Builders sometimes lay a micro servo on its side in a wing. This piece joins one of its end lugs to the mounting plate; a mirrored piece serves the other end.

The lug is 1.3 mm thick, 8.86 wide, and stands 4.57 out from the case end. An open fork, 3.7 wide, splits its tip. On the face toward the horn, ribs along both edges stop 1.3 short of the tip. The plate is 1.6 mm thick, and its upper face lies 2.8 mm below the fork's centreline, beside the case on the side away from the horn.

The pushrod pulls with up to 44 N along the case. One end may have to take all of it, plus 28 N away from the horn from tilting; the other end is then drawn toward the horn with 28 N. It must fit without tools on the servo and take one 2 mm screw into the plate. We need 100,000 a year, for damp air.

Fitting without tools suggests a hook that slides over the lug's tip; once its foot is screwed down, it can't slide off. I mould it in PA6, which is tough enough for screws driven by hand.

The slot is 1.45 mm for the 1.3 mm lug. The hook's upper lip covers only the last 1.3 mm, where the lug has no ribs. A web, 3.4 mm high, enters the 3.7 mm fork and sets the height of the servo.

The foot runs along the case, away from the horn. Its underside is 2.8 mm below the web's centre, so it rests on the plate. It is 1.7 mm thick, with a 2.6 mm hole that gives the screw some adjustment.

If one bracket takes the full 44 N, the foot bends beside the hook: 44 × 2.95 / 8.3 = 16 MPa. The 28 N bends it flatwise: 28 × 1.95 / 2.6 = 21 MPa. They add at one edge, so a stall needs testing in damp nylon. The hook is drafted both ways from under its web.

CAD program (CadQuery, mm):

```python
"""Right bracket. x runs outward from 0.27 off the case end, y toward the horn from the lug's far face,
z up from the plate's underside; the fork's centreline lies at z = 4.4."""

import math
import cadquery as cq

DRAFT = 0.5
LUG_T = 1.3
FORK_W = 3.7
BRACKET_L, BRACKET_H, BRACKET_T, BRACKET_END = 5.5, 8.8, 1.6, 1.2
HOOK_L, HOOK_T, BRACKET_PLAY = 2.5, 0.95, 0.15
FOOT_L, FOOT_Z, FOOT_T, FOOT_R, FOOT_HOLE = 5.9, 1.6, 1.7, 1.8, 2.6
BRACKET_EDGE_R, MARK_D, MARK_DEEP, FOOT_MARK, TOP_MARK = 0.4, 1.3, 0.05, (1.1, -6.3), (3.1, -0.8)  # round marks that the mould leaves
BRACKET_WEB_Z = (BRACKET_H - FORK_W) / 2 + BRACKET_PLAY


def box_sketch(x0, y0, x1, y1):
    return cq.Sketch().polygon([(x0, y0), (x1, y0), (x1, y1), (x0, y1), (x0, y0)])


def drafted(sketch, z0, z1, angle=DRAFT):
    """The sketch, which lies at z0, drawn to z1 and narrowing on the way."""
    return cq.Workplane("XY", origin=(0, 0, z0)).placeSketch(sketch).extrude(z1 - z0, taper=angle)


def round_on(x, y, d, z0, z1, taper=DRAFT):
    """A boss or hole of diameter d at z0 that narrows toward z1."""
    far = d / 2 - abs(z1 - z0) * math.tan(math.radians(taper))
    cone = cq.Solid.makeCone(d / 2, far, abs(z1 - z0), cq.Vector(x, y, z0), cq.Vector(0, 0, z1 - z0))
    return cq.Workplane(obj=cone)


slot, lug = LUG_T + BRACKET_PLAY, BRACKET_L - BRACKET_END

web = (
    box_sketch(0, -BRACKET_T, BRACKET_L - BRACKET_T, 0)
    .vertices("<X and <Y").fillet(BRACKET_EDGE_R)
    .reset()
)
hook = (
    box_sketch(BRACKET_L - HOOK_L, -BRACKET_T, BRACKET_L, slot + HOOK_T)
    .vertices(">X and >Y").fillet(0.9)
    .reset()
    .vertices("(>X and <Y) or (<X and >Y)").fillet(BRACKET_EDGE_R)
    .reset()
)


def half(end):
    """The hooked profile from the web's level to one end; its slot widens toward that end."""
    grow = abs(end - BRACKET_WEB_Z) * math.tan(math.radians(DRAFT))
    gap = box_sketch(BRACKET_L - HOOK_L - 1, -grow, lug + grow, slot + grow)
    return (
        drafted(hook, BRACKET_WEB_Z, end)
        .cut(drafted(gap, end, BRACKET_WEB_Z))
        .union(drafted(web, BRACKET_WEB_Z, end))
    )


part = half(0).union(half(BRACKET_H))
part = part.faces(">Z").edges().fillet(0.3)

part = part.union(
    cq.Workplane("XY", origin=(BRACKET_L - HOOK_L + 0.1, -0.1, BRACKET_WEB_Z))
    .box(HOOK_L - BRACKET_END, slot + 0.2, BRACKET_H - 2 * BRACKET_WEB_Z, centered=False)
)

foot = (
    cq.Workplane("XY", origin=(BRACKET_L / 2, -BRACKET_T - FOOT_L, FOOT_Z))
    .box(BRACKET_L - 0.1, FOOT_L + BRACKET_EDGE_R, FOOT_T, centered=(True, False, False))
    .edges("|Z and >X and <Y").fillet(FOOT_R)
    .cut(
        cq.Workplane("XY", origin=(BRACKET_L / 2 + 0.2, -BRACKET_T - FOOT_L / 2, FOOT_Z))
        .circle(FOOT_HOLE / 2)
        .extrude(FOOT_T)
    )
)
foot_top = FOOT_Z + FOOT_T
part = part.union(foot)
part = part.edges(
    cq.selectors.BoxSelector(
        (-1, -BRACKET_T - FOOT_L - 1, foot_top - 0.01),
        (BRACKET_L + 1, -BRACKET_T - 1, foot_top + 0.01),
    )
).fillet(0.2)

part = part.cut(round_on(*FOOT_MARK, MARK_D, foot_top, foot_top - MARK_DEEP, 30))
part = part.cut(round_on(*TOP_MARK, 0.6 * MARK_D, BRACKET_H, BRACKET_H - MARK_DEEP, 30))

result = part
```
